This piece holds the tilting camera of a sewer crawler and turns with it about the pipe's axis. From the tilt axis, a spindle flange, 73.8 mm across and 4 mm thick, joins it 91 mm behind with four M3 screws on a 65 mm circle; a 55.85 mm plug with an O-ring follows for 6 mm, then a 53 mm circuit board. The camera is a 90 mm ball with flats 49 mm apart, on 10 mm trunnions in 10 x 19 x 5 bearings and 10 x 16 x 4 seals. Its 12 mm motor, 44 mm long, stands 60 mm behind the tilt axis and parallel to it. Gears up to 23 mm across and 4.7 mm high link the two on one side, and wires cross on the other. There a lug on the trunnion, 8.8 mm wide and reaching 11.7 mm from the axis, must meet a stop on this piece just past 135 degrees of tilt either way, before the wires twist off. Gas at 0.5 bar fills all but the ball's gap. The crawler can press the tip against a wall with 280 N. 200 a year.

Everything hangs on two bearing seats in line and a gas-tight barrel, so I mill the fork from one 6061 block and hard anodise it. Joined cheeks would add seams to seal and align.

At the rear a 56 mm bore, 42 mm deep, takes plug, board and motor. It stops 3 mm short of the recess that clears the back of the ball. The cheeks stand 50 mm apart and leave 0.5 mm beside each flat.

Each cheek has a pocket 24 mm wide and 5 mm deep in its outer face, for gears on one side and wires on the other. An O-ring groove round it seals a separate cover. Below the pocket, 10 mm of metal holds bearing and seal.

With 280 N across one tip, the cheek's root, 79 mm away, sees 22 N m. Counting only those 10 mm, that is about 23 MPa. The outline is an octagon, and the tips taper.

The part in CadQuery (millimetres):

```python
"""Fork."""

import math
import cadquery as cq

SIDES = (1, -1)  # the + and - side, along y or z
PITCH = {2: 0.4, 2.5: 0.45, 3: 0.5, 4: 0.7, 5: 0.8, 6: 1, 8: 1.25, 10: 1.5}
SEAL_LEAD = 1.2


def circle_of(d, count, first=0):
    return [(d / 2 * math.cos(a), d / 2 * math.sin(a)) for a in (math.radians(first + 360 * k / count) for k in range(count))]


NECK_END = 54
TILT_X = 145
FORK_REAR, FORK_HALF, FORK_TOP, FORK_FLAT = NECK_END - TILT_X, 40, 43, 17
TAPER_X, THROAT_X, THROAT_HALF, GAP_HALF, NOSE_X, TIP_X, TIP_HALF, TIP_TOP = -59, -40, 27, 25, 22, 39, 16, 30
CHEEK_FLOOR, CHEEK_R, COVER_Z, TILT_BEARING_Z, TILT_SEAL_Z = 35, 12, 40, 30, 25.8
TILT_END_PLAY = 0.3
TILT_MODULE = 0.5
TILT_TEETH = (20, 44)
TILT_IDLERS = [-k * TILT_MODULE * TILT_TEETH[1] for k in (1, 2)]
TILT_MOTOR_X = TILT_IDLERS[1] - TILT_MODULE * sum(TILT_TEETH) / 2
TILT_PLATE_T = 2
TILT_PLATE_SCREWS = circle_of(17.6, 2, 90)
LUG_TOP = CHEEK_FLOOR + 1.5
TILT_STOP_X = (-15, -9.8)
TILT_STOP_HALF = 3
WIRE_CLIP_X = -45
WIRE_CLIP_REACH = 4.5
COVER_SCREWS = [(x, s * 14.5) for x in (-70, 10) for s in SIDES]
FLANGE_D = 74
FLANGE_T = 4
FLANGE_BOLTS = circle_of(65, 4, 45)
BARREL_D = 56
BARREL_L = 42
BALL_R = 45


def rounded(us, width, r, start, height):
    """A rectangle with corner radius r, centred on y = 0 and extruded from z = start."""
    outline = cq.Sketch().rect(us[1] - us[0], width).vertices().fillet(r)
    return cq.Workplane("XY", origin=(sum(us) / 2, 0, start)).placeSketch(outline).extrude(height)


def drill(spots, d, start, depth, plane="XY"):
    """Cylinders from an offset of the plane; a negative depth runs against its normal."""
    return cq.Workplane(plane).workplane(offset=start).pushPoints(spots).circle(d / 2).extrude(depth)


def tapped(spots, m, start, depth, plane="XY"):
    """Blind threads, with the core hole two pitches deeper."""
    core_depth = depth + math.copysign(2 * PITCH[m], depth)
    return drill(spots, m, start, depth, plane).union(drill(spots, m - PITCH[m], start, core_depth, plane))


CHEEK_SEAL_X, CHEEK_SEAL_W, CHEEK_SEAL_R = (TILT_MOTOR_X - CHEEK_R - 2, CHEEK_R + 2), 2 * (CHEEK_R + 2), CHEEK_R + 1.9
OCTAGON = [(FORK_HALF, -FORK_FLAT), (FORK_HALF, FORK_FLAT), (FORK_FLAT, FORK_TOP), (-FORK_FLAT, FORK_TOP), (-FORK_HALF, FORK_FLAT), (-FORK_HALF, -FORK_FLAT), (-FORK_FLAT, -FORK_TOP), (FORK_FLAT, -FORK_TOP)]

fork = cq.Workplane("YZ", origin=(FORK_REAR, 0, 0)).polyline(OCTAGON).close().extrude(TIP_X - FORK_REAR)
gap = (
    cq.Workplane("XY")
    .polyline([(TAPER_X, FORK_HALF), (THROAT_X, THROAT_HALF), (THROAT_X, -THROAT_HALF), (TAPER_X, -FORK_HALF), (TIP_X, -FORK_HALF), (TIP_X, FORK_HALF)])
    .close()
    .extrude(GAP_HALF, both=True)
)
fork = fork.cut(gap)
fork = fork.cut(drill([(0, 0)], 44, THROAT_X, -(BALL_R + THROAT_X + 1), "YZ"))  # room for the ball
fork = fork.cut(drill([(0, 0)], FLANGE_D, FORK_REAR, FLANGE_T, "YZ"))
fork = fork.cut(drill([(0, 0)], BARREL_D, FORK_REAR, BARREL_L, "YZ"))

# lead-in of the bore that the barrel is pushed into
mouth = (
    cq.Workplane("XY", origin=(FORK_REAR + FLANGE_T, 0, 0))
    .polyline([(0, 0), (0, BARREL_D / 2 + SEAL_LEAD * math.tan(math.radians(30))), (SEAL_LEAD, BARREL_D / 2), (SEAL_LEAD, 0)])
    .close()
    .revolve(360, (0, 0, 0), (1, 0, 0))
)
fork = fork.cut(mouth)
fork = fork.cut(tapped(FLANGE_BOLTS, 3, FORK_REAR + FLANGE_T, 7, "YZ"))

for s in SIDES:
    tip_side = (
        cq.Workplane("XY")
        .polyline([(TIP_X, s * TIP_HALF), (TIP_X, s * FORK_HALF), (TIP_X + TIP_HALF - FORK_HALF, s * FORK_HALF)])
        .close()
        .extrude(FORK_TOP, both=True)
    )
    nose = (
        cq.Workplane("XZ")
        .polyline([(NOSE_X, s * FORK_TOP), (TIP_X, s * TIP_TOP), (TIP_X, s * FORK_TOP)])
        .close()
        .extrude(FORK_HALF, both=True)
    )
    fork = fork.cut(tip_side).cut(nose)
    fork = fork.cut(rounded((NOSE_X + 3, TIP_X + 5), 22, 3.5, s * (TIP_TOP + 1), s * (FORK_TOP - TIP_TOP - 1)))

    cover_seat = (
        cq.Workplane("XY", origin=((FORK_REAR + NOSE_X - 2) / 2, 0, s * COVER_Z))
        .rect(NOSE_X - 2 - FORK_REAR, 2 * FORK_HALF)
        .extrude(s * (FORK_TOP - COVER_Z))
    )
    fork = fork.cut(cover_seat)

    # gears above, wires below
    cheek = (
        cq.Workplane("XY", origin=(TILT_MOTOR_X / 2, 0, s * CHEEK_FLOOR))
        .slot2D(2 * CHEEK_R - TILT_MOTOR_X, 2 * CHEEK_R)
        .extrude(s * (COVER_Z - CHEEK_FLOOR))
    )
    fork = fork.cut(cheek)

    # seal groove along a rounded rectangle
    outer, inner = [
        rounded((CHEEK_SEAL_X[0] - g, CHEEK_SEAL_X[1] + g), CHEEK_SEAL_W + 2 * g, CHEEK_SEAL_R + g, s * (COVER_Z - 1.15), s * 1.15)
        for g in (1, -1)
    ]
    fork = fork.cut(outer.cut(inner))

    for d, z in ((19, TILT_BEARING_Z - TILT_END_PLAY / 2), (16, TILT_SEAL_Z), (11, GAP_HALF)):  # 6800 bearing and seal
        fork = fork.cut(drill([(0, 0)], d, s * z, s * (CHEEK_FLOOR - z)))
    fork = fork.cut(drill([(TILT_MOTOR_X, 0)], 12.2, 0, s * CHEEK_FLOOR))
    fork = fork.cut(tapped(COVER_SCREWS, 2.5, s * COVER_Z, -s * 6.5))

fork = fork.cut(drill([(TILT_MOTOR_X, 0)], 2 * CHEEK_R, CHEEK_FLOOR, -TILT_PLATE_T))
fork = fork.cut(drill([(TILT_MOTOR_X + x, y) for x, y in TILT_PLATE_SCREWS], 2, CHEEK_FLOOR, -10))
fork = fork.cut(drill([(x, 0) for x in TILT_IDLERS], 3, CHEEK_FLOOR, -5.5))

tilt_stop = (
    cq.Workplane("XY", origin=(sum(TILT_STOP_X) / 2, 0, -LUG_TOP))
    .rect(TILT_STOP_X[1] - TILT_STOP_X[0], 2 * TILT_STOP_HALF)
    .extrude(LUG_TOP - CHEEK_FLOOR)
)
fork = fork.union(tilt_stop)
fork = fork.cut(tapped([(WIRE_CLIP_X, WIRE_CLIP_REACH)], 2, -CHEEK_FLOOR, 4))

result = fork
```
